A safety switch stops the machine when its electrical compartment is opened. It hangs under the doorway's top rail, and this part joins the two.
- Datum: the rail's underside, at the frame's end face. The rail is 40 mm tube with a 2.5 mm wall.
- The switch is 40 mm wide, 16 high and 50 long. Its front face stands 10 mm behind the end face.
- Two M5 screws come up through it, 25 mm apart and 20 mm behind the end face. They reach 9 mm above its top.
- From its front a barrel of 14 mm diameter sticks out 6 mm toward the door, at mid-height.
- A bar 8 mm square fills the corner under the rail at the end face. The barrel must pass below it.
- The door strikes the plunger each time it shuts, so the switch must not shift.
- 400 a year.

Screwed straight to the rail, the switch would fail twice over. Its barrel would start 1 mm below the rail and run into the 8 mm bar. And a 2.5 mm wall holds an M5 screw by only three turns.

A 10 mm thick block cures both. It lowers the barrel's top to 11 mm below the rail, 3 mm clear of the bar, and the screws find 9 mm of thread.

The block is S235 flat bar of 20 x 10 mm, sawn to 40 mm, the width of the switch. Its front is level with the switch's face and ends 2 mm behind the bar. Two M5 threads, 25 mm apart, go right through on its middle line.

It is welded to the rail, so the door's knocks can't loosen it. Sawing, drilling and tapping are all it needs.

The part in build123d (millimetres):

```python
"""Switch pad. Origin in the middle of its top, on the rail's underside and 20 mm behind the frame's end face; x points to the door."""

from build123d import *

DOOR_SWITCH = (40, 16, 50)
DOOR_SWITCH_SCREWS = (25, 10)
SWITCH_PAD = (20, 10)
CUT = Mode.SUBTRACT
CENTRE = [(0, 0)]


def block(xs, ys, zs, r=0, mode=Mode.ADD):
    """A box between limits; r rounds its upright edges."""
    with BuildSketch(Plane.XY.offset(min(zs))) as plan:
        with Locations((sum(xs) / 2, sum(ys) / 2)):
            w, h = abs(xs[1] - xs[0]), abs(ys[1] - ys[0])
            RectangleRounded(w, h, r) if r else Rectangle(w, h)
    extrude(plan.sketch, abs(zs[1] - zs[0]), mode=mode)


def slab(w, h, zs, r=0, at=(0, 0), mode=Mode.ADD):
    block((at[0] - w / 2, at[0] + w / 2), (at[1] - h / 2, at[1] + h / 2), zs, r, mode)


def disc(d, zs, spots=CENTRE, plane=Plane.XY, mode=Mode.ADD):
    with BuildSketch(plane.offset(min(zs))) as plan:
        with Locations(*spots):
            Circle(d / 2)
    extrude(plan.sketch, abs(zs[1] - zs[0]), mode=mode)


def bore(d, zs, spots=CENTRE, plane=Plane.XY):
    disc(d, zs, spots, plane, CUT)


SWITCH_PAD_HOLES = [(0, s * DOOR_SWITCH_SCREWS[0] / 2) for s in (-1, 1)]

with BuildPart() as p:
    slab(SWITCH_PAD[0], DOOR_SWITCH[0], (-SWITCH_PAD[1], 0))
    bore(5, (-SWITCH_PAD[1], 0), SWITCH_PAD_HOLES)

result = p.part
```
